- Shields a left and a right propeller of a small drone; the same piece serves nose and tail.
- Datum: midway between the two rotors, on the underside of the frame plate; x outward, z up. Rotor axes at (0, ±46.5).
- Each motor's face lies at z -3 and is screwed to the plate through this part: four M2 on a 12 mm circle, turned 14° from x, mirrored.
- The motor's face has four windows between the screws, from radius 5.7 to 11.5, parted by arms that narrow outward from 4.4 to 1.9 wide.
- The motor's shaft stands 2 mm above that face, with a clip 6 mm across; both turn.
- The plate has a 2.2 mm hole, 1.3 deep, at (-2.8, ±41.8).
- On the nose, the head of a damper's pin, 9 mm across, hangs 1 mm below the plate at (2.5, ±23.5).
- Blade tips sweep radius 44.4 near z -17.
- Three 1.3 mm wires leave each motor toward the aircraft's middle, dipping to z -7.
- Knocks of 100 N on the rim, from the side or below. Outdoors.
- 4,000 a year.

Two rings in one moulding brace each other through a bridge and a shared wall. Glass-filled nylon suits the thin sections, and 4,000 pieces a year carry the mould.

The 1.6 mm ring wall flares from 45.6 mm radius at the top to about 48 at the lip, about 2.7 mm clear of the tips. Tips of the two rotors pass 4 mm apart, so the shared wall is arched and they run under it. Five drafted spokes hold each 3 mm hub, and a core fills the rings up to them. A peg sets each hub on the plate; four lugs, 1.2 mm deep, centre and clock the motor. A notch in the rim passes the wires.

The spokes are the weak point: a blow from below breaks them at an estimated 110 N, where 100 is asked. Plate and motor fix their depth at the hub, so their width carries the blow: 4.7 mm at the narrow part 13 mm from the axis, and 7 mm on the spoke that runs to the shared wall. Strength grows with width; at 2.1 and 3.2 mm they would break at about 50 N. All five widen toward hub and ring. The price is about 4 g a guard, and air: outside the motor the spokes cover about 15% of the area that the blades sweep, where the narrow ones would cover 7%.

The part in CadQuery (millimetres):

```python
"""Guard. z = 0 is the underside of its lip, 19.5 below the underside of the frame plate; DECK and GUARD_Z are heights above the ground."""

import math
import cadquery as cq

MOTOR_Y = 46.5
DECK, PLATE_T = 35, 3.5  # top and thickness of the main plate
UNDER = DECK - PLATE_T
M2_CLEAR = 2.2
MOTOR_PCD, MOTOR_TURN = 12, 14  # motor face: four M2 on a 12 mm circle, tightened to 0.1 N m: 11 MPa on the guard's glass-filled hub
GUARD_Z, RING_H, RING_WALL, SKIRT = 12, 12.3, 1.6, 2.2
RING_BORE = [(45.6, RING_H), (46.2, 6.5), (48.8, -SKIRT)]  # an arc that flares downward
LIP_R, LIP_H, LIP_FROM, LIP_TO = 50.4, 1.5, -44, 185
HUB_T, HUB_D, HUB_LOBE_D, HUB_BORE = 3, 14.8, 6, 7  # clamped between plate and motor
HUB_TOP = UNDER - GUARD_Z
PEG_AT = (5.5, MOTOR_TURN + 225)
PEG_D = 2
PEG_H = 1.1
LUG_H, LUG_PLAY, LUG_TAPER = 1.2, 0.1, 12  # four lugs enter the windows of the motor's base, and centre and clock it
SPOKE_ANGLES, INNER_SPOKE, INNER_DROP, INNER_WIDER = (14, 47, 133, 166), -76, 1.2, 1.1
SPOKE_KNEE = 22
SPOKE_TOP, SPOKE_UNDER = [(34, 18.9), (41, 17.3), (45.3, 14.5), (46.8, 12)], [(34, 16), (41, 14.1), (46.2, 10.9)]
SPOKE_PLAN = [(5, 4.2), (13, 2.65), (38, 2.4), (47, 4.5)]  # radius, half width before draft; wide enough for 100 N on the rim from below
DRAFT = 2
BRIDGE_X, BRIDGE_H = 59.5, 5.8
ARCH, ARCH_W = [(25, 0), (15, 9)], 20  # the blades pass under the wall that the two rings share
WEB = (26, 3)
WIRE_NOTCH, WIRE_NOTCH_DEPTH, SKIRT_SPAN = (204, 232), 3.5, (197, 232)
BASE_RIM_R = 11.5
BASE_HUB_R, BASE_ARM = 5.7, [(4, 2.3), (7.6, 2.1), (12, 0.8)]
LEAD_IN = 0.3
MILL_R = 1.3


def polar(radius, angle):
    return radius * math.cos(math.radians(angle)), radius * math.sin(math.radians(angle))


def radial(at, angle):
    """An upright plane through a point: x points outward at the angle, y points up."""
    return cq.Plane(origin=at, xDir=(*polar(1, angle), 0), normal=(*polar(1, angle - 90), 0))


def ring_section(outward):
    """The ring's flared bore, moved outward."""
    return [(r + outward, z) for r, z in RING_BORE]


def spoke_underside():
    flat = HUB_TOP - HUB_T
    return cq.Edge.makeSpline(
        [cq.Vector(SPOKE_KNEE, flat), *[cq.Vector(*p) for p in SPOKE_UNDER]],
        tangents=[cq.Vector(1, 0), cq.Vector(1, -0.8)],
    )


def spoke(drop=0, wider=0):
    top, flat, root, foot = HUB_TOP - drop, HUB_TOP - HUB_T, SPOKE_PLAN[0][0], SPOKE_UNDER[-1]
    crown = [(r, z - drop * (z - RING_H) / (HUB_TOP - RING_H)) for r, z in SPOKE_TOP]
    crown_edge = cq.Edge.makeSpline(
        [cq.Vector(SPOKE_KNEE, top), *[cq.Vector(*p) for p in crown]],
        tangents=[cq.Vector(1, 0), cq.Vector(0.4, -1)],
    )
    section = (
        cq.Sketch()
        .segment((SPOKE_KNEE, flat), (root, flat))
        .segment((root, flat), (root, top))
        .segment((root, top), (SPOKE_KNEE, top))
        .edge(crown_edge)
        .segment(crown[-1], foot)
        .edge(spoke_underside())
        .assemble()
    )
    end_r, end_w = SPOKE_PLAN[-1][0] + 1, SPOKE_PLAN[-1][1]
    plan = (
        cq.Workplane("XY", origin=(0, 0, foot[1] - 1))
        .polyline([
            *[(r, -w - wider) for r, w in SPOKE_PLAN[:-1]],
            (end_r, -end_w),
            (end_r, end_w),
            *[(r, w + wider) for r, w in SPOKE_PLAN[-2::-1]],
        ])
        .close()
        .extrude(RING_H, taper=DRAFT)
    )
    return (
        cq.Workplane(radial((0, 0, 0), 180))
        .placeSketch(section)
        .revolve(360, (0, 0), (0, 1))
        .intersect(plan)
    )


def ring_sector(span, z, rise, flare):
    """A wedge across the ring's wall between two angles; it widens by flare degrees at each end on its way from z to z + rise."""
    wires = []
    for height, more in ((z, 0), (z + rise, flare)):
        first, last = span[0] - more, span[1] + more
        corners = polar(43, first), polar(56, first), polar(56, last), polar(43, last)
        wires.append(cq.Wire.makePolygon([cq.Vector(x, y, height) for x, y in corners], close=True))
    return cq.Workplane(obj=cq.Solid.makeLoft(wires, True))


def guard_bed():
    """All that lies under the left half of the guard: its flat underside, the skirt's pocket and the arch."""
    reach = LIP_R + 20
    pocket = ring_sector((SKIRT_SPAN[0] + 4, SKIRT_SPAN[1] - 4), -SKIRT, SKIRT, 4)
    arch = (
        cq.Workplane("XZ")
        .polyline([*ARCH, *[(-x, z) for x, z in ARCH[::-1]]])
        .close()
        .extrude(-ARCH_W / 2)
    )
    return (
        cq.Workplane("XY", origin=(0, 0, -20))
        .box(2 * reach, MOTOR_Y + reach, 20, centered=(True, False, False))
        .cut(pocket.translate((0, MOTOR_Y, 0)))
        .union(arch)
    )


def peg(d, height):
    return cq.Workplane("XY").circle(d / 2).extrude(height).faces(">Z").chamfer(LEAD_IN)


def motor_lug():
    """Hangs from the hub into the inner end of one window of the motor's base."""
    window = base_windows().faces(">XY").val().outerWire().offset2D(-LUG_PLAY)[0]
    disc = cq.Wire.makeCircle(HUB_D / 2 - LUG_PLAY, cq.Vector(0, 0, 0), cq.Vector(0, 0, 1))
    profile = cq.Face.makeFromWires(window).intersect(cq.Face.makeFromWires(disc))
    root = profile.Faces()[0].outerWire()
    tip = root.offset2D(-LUG_H * math.tan(math.radians(LUG_TAPER)), "intersection")[0]
    return cq.Workplane(obj=cq.Solid.makeLoft([root, tip.translate(cq.Vector(0, 0, -LUG_H))]))


def guard_half():
    outer = ring_section(RING_WALL)
    span = math.hypot(BRIDGE_X, MOTOR_Y) + 0.1  # from the bridge's centre to the ring's
    lip = [(LIP_R, 0), (LIP_R - 0.1, LIP_H), (48.4, LIP_H + 0.9)]
    rotor = (0, MOTOR_Y, 0)

    half = (
        cq.Workplane(radial(rotor, 90))
        .moveTo(*RING_BORE[0])
        .threePointArc(RING_BORE[1], RING_BORE[2])
        .lineTo(*outer[2])
        .threePointArc(outer[1], outer[0])
        .close()
        .revolve(360, (0, 0), (0, 1))
    )
    half = half.union(
        cq.Workplane(radial(rotor, LIP_FROM))
        .polyline([*lip, (48.4, 0)])
        .close()
        .revolve(LIP_TO - LIP_FROM, (0, 0), (0, 1))
    )
    tangent = math.degrees(math.atan2(MOTOR_Y, BRIDGE_X))
    bridge = [*lip[:2], (48.6, LIP_H + 0.8), (47.7, BRIDGE_H), (46.5, BRIDGE_H), (46.2, 0)]
    half = half.union(
        cq.Workplane(radial((BRIDGE_X, 0, 0), 180 - tangent))
        .polyline([(span - r, z) for r, z in bridge])
        .close()
        .revolve(tangent, (0, 0), (0, 1))
    )
    web_h = RING_H - ARCH[1][1] + 1
    half = half.union(
        cq.Workplane("XY", origin=(0, 0, RING_H - web_h)).box(*WEB, web_h, centered=(True, True, False))
    )
    half = half.intersect(cq.Workplane("XY").box(200, 200, 200, centered=(True, False, True)))
    half = half.cut(guard_bed())

    notch = ring_sector((WIRE_NOTCH[0] + 3, WIRE_NOTCH[1] - 3), RING_H - WIRE_NOTCH_DEPTH, WIRE_NOTCH_DEPTH + 1, 4)
    half = half.cut(ring_bore().translate(rotor)).cut(notch.translate(rotor))
    for angle in SPOKE_ANGLES:
        half = half.union(spoke().rotate((0, 0, 0), (0, 0, 1), angle).translate(rotor))
    inner = spoke(INNER_DROP, INNER_WIDER)
    half = half.union(inner.rotate((0, 0, 0), (0, 0, 1), INNER_SPOKE).translate(rotor))

    hub = (
        cq.Workplane("XY", origin=(0, MOTOR_Y, HUB_TOP - HUB_T))
        .circle(HUB_D / 2)
        .extrude(HUB_T)
        .polarArray(MOTOR_PCD / 2, MOTOR_TURN, 360, 4)
        .circle(HUB_LOBE_D / 2)
        .extrude(HUB_T)
    )
    half = half.union(hub)
    lug = motor_lug()
    for turn in range(4):
        half = half.union(
            lug.rotate((0, 0, 0), (0, 0, 1), MOTOR_TURN + 90 * turn).translate((0, MOTOR_Y, HUB_TOP - HUB_T))
        )
    peg_x, peg_y = polar(*PEG_AT)
    half = half.union(peg(PEG_D, PEG_H).translate((peg_x, MOTOR_Y + peg_y, HUB_TOP)))

    bore = cq.Workplane("XY", origin=(0, MOTOR_Y, HUB_TOP)).circle(HUB_BORE / 2).extrude(-HUB_T)
    screws = (
        cq.Workplane("XY", origin=(0, MOTOR_Y, HUB_TOP))
        .polarArray(MOTOR_PCD / 2, MOTOR_TURN, 360, 4)
        .circle(M2_CLEAR / 2 + 0.05)
        .extrude(-HUB_T)
    )
    return half.cut(bore).cut(screws)


def ring_bore():
    return (
        cq.Workplane("XZ")
        .moveTo(*RING_BORE[0])
        .threePointArc(RING_BORE[1], RING_BORE[2])
        .lineTo(0, -SKIRT)
        .lineTo(0, RING_H)
        .close()
        .revolve(360, (0, 0), (0, 1))
    )


def base_windows():
    arm = [*[(r, -w) for r, w in BASE_ARM], *BASE_ARM[::-1]]
    return (
        cq.Sketch()
        .circle(BASE_RIM_R)
        .circle(BASE_HUB_R, mode="s")
        .parray(0, 0, 360, 4)
        .polygon([*arm, arm[0]], mode="s")
        .reset()
        .vertices()
        .fillet(MILL_R)
        .reset()
    )


result = guard_half().mirror("XZ", union=True)
```
